This gear sits on the motor that turns a robot's tool flange, and drives a wheel of 82 teeth, module 2, 20° pressure angle, at 124 mm centres. The motor gives 11 N m steadily and 35 N m at peak, both ways, at up to 3,800 rpm in oil. Measured from the motor's flange, the 24 mm shaft has its shoulder at 10 mm and its end at 50 mm, with an 8 x 7 x 32 key, and an M8 screw with a 30 mm washer in its end. The wheel's teeth lie from 31 to 49 mm and are thinned by 0.08 mm; the centres may come up to 0.2 mm closer. The motor goes in with the gear already on it, through a 96 mm hole. Yearly need: 400.

Centres and wheel fix the tooth count: 2 × 124 / 2 − 82 = 42. The tips then measure 88 mm and pass the 96 mm hole with 4 mm all round.

At peak the teeth carry 35 N m / 42 mm = 830 N over 18 mm of shared width, a root stress of about 55 MPa. Tempered 42CrMo4 needs no hardening for that. The blank is turned, the bore ground, and the teeth are finish-hobbed last on that bore, so they run true to the shaft.

- The teeth are 22 mm wide and overlap the wheel by 2 mm at each side, so axial tolerances cost no contact.
- A 44 mm hub fills the space back to the shaft's shoulder. The whole is 41 mm long and stands 1 mm past the shaft's end, so the washer clamps the gear and not the shaft.
- The teeth are thinned by 0.08 mm, so the pair keeps play when the centres close.
- The leading tooth ends are chamfered, because they slide into mesh blind.

The part in build123d (millimetres):

```python
"""A6 pinion. z = 0 is the hub's end on the shaft's shoulder, 10 mm out from the motor's flange; z runs toward the shaft's end."""

import math
from types import SimpleNamespace as Size
from build123d import *

PLAY = 0.04
SMALL_MOTOR = Size(square=126, corner=158, foot=12, length=235, pilot=110, circle=130, screw=8, shaft=24, shaft_l=50, key=(8, 7, 32),
                   end_screw=8, gap=66, stator=100, stack=110, journal=30, bearing=(62, 16), seal=(47, 7), brake=32, resolver=18, sockets=1, plug=23)
R6 = Size(flange=222, thick=20, body=182, hub=146, front=46, back=50, race=8, planets=-43, pins=48, motor=142, tube=60, sleeve=95,
          case_screws=(12, 10, 203, 40), hub_screws=(9, 10, 122, 25), plate=10, ring=0, dowel=8, dowel_at=61, servo=SMALL_MOTOR, ratio=48)
SPUR_6 = Size(module=2, pinion=42, wheel=82, width=18, hub=20, screws=(6, 6, 84, 50), seal=(80, 8), bearing=(130, 18), reducer=R6)


def polar(radius, angle):
    return radius * math.cos(math.radians(angle)), radius * math.sin(math.radians(angle))


def upward(x, y, z):
    return Plane((x, y, z), (1, 0, 0), (0, 0, 1))


def turned(profile, at=Plane.XY, mode=Mode.ADD):
    """Revolves an outline of (radius, z) points about the plane's normal."""
    with BuildSketch(Plane(at.origin, at.x_dir, -at.y_dir)) as half:
        Polygon(*profile, align=None)
    revolve(half.sketch, Axis(at.origin, at.z_dir), mode=mode)


def disc(d, z0, z1, at=Plane.XY, mode=Mode.ADD, bore=0):
    turned([(bore / 2, z0), (d / 2, z0), (d / 2, z1), (bore / 2, z1)], at, mode)


def slab(w, h, r, z0, z1, at=Plane.XY, mode=Mode.ADD):
    with BuildSketch(at.offset(z0)) as outline:
        RectangleRounded(w, h, r) if r else Rectangle(w, h)
    extrude(outline.sketch, z1 - z0, mode=mode)


SHAFT_SHOULDER = 10
KEYWAY_H = 3.3


def keyway(motor, z0, z1):
    reach = motor.shaft / 2 + KEYWAY_H
    slab(reach, motor.key[0] + PLAY, 0, z0, z1, upward(reach / 2, 0, 0), Mode.SUBTRACT)


BACKLASH = 0.08  # off the teeth of each gear: the centres may close by 0.22, of which the seats' positions take 0.12 and the fits 0.075


def teeth(module, count, z0, z1):
    """Involute teeth of 20 degrees, one of them on +x."""
    pitch, angle = module * count / 2, math.radians(20)
    base, root, tip = pitch * math.cos(angle), pitch - 1.25 * module, pitch + module

    def half(r):
        at = math.acos(min(base / r, 1))
        return math.degrees((math.pi / 2 - BACKLASH / module) / count + math.tan(angle) - angle - math.tan(at) + at)

    start = max(base, root)
    radii = (start, (start + tip) / 2, tip)
    with BuildSketch(Plane.XY.offset(z0)) as outline:
        with BuildLine():
            for k in range(count):
                middle, following = 360 * k / count, 360 * (k + 1) / count
                for side in (-1, 1):
                    ThreePointArc([polar(r, middle + side * half(r)) for r in radii])
                    if base > root:
                        Line(polar(root, middle + side * half(root)), polar(base, middle + side * half(base)))
                Line(polar(tip, middle - half(tip)), polar(tip, middle + half(tip)))
                Line(polar(root, middle + half(root)), polar(root, following - half(root)))
        make_face()
    extrude(outline.sketch, z1 - z0)


def lead_in(module, count, z):
    """Chamfers the ends of teeth that slide into mesh."""
    tip = module * (count / 2 + 1)
    turned([(tip - 2 * module, z), (tip + 1, z), (tip + 1, z - module - 0.5)], mode=Mode.SUBTRACT)


def pinion_sizes(spur):
    motor = spur.reducer.servo
    return Size(length=motor.shaft_l - SHAFT_SHOULDER + 1, face=spur.width + 4, hub=motor.shaft + 20, bore=motor.shaft)


spur = SPUR_6

s = pinion_sizes(spur)
with BuildPart() as pinion:
    disc(s.hub, 0, s.length - s.face)
    teeth(spur.module, spur.pinion, s.length - s.face, s.length)
    lead_in(spur.module, spur.pinion, s.length)
    turned([(0, 0), (s.bore / 2 + 0.3, 0), (s.bore / 2, 0.3), (s.bore / 2, s.length), (0, s.length)], mode=Mode.SUBTRACT)
    keyway(spur.reducer.servo, 0, s.length)

result = pinion.part
```
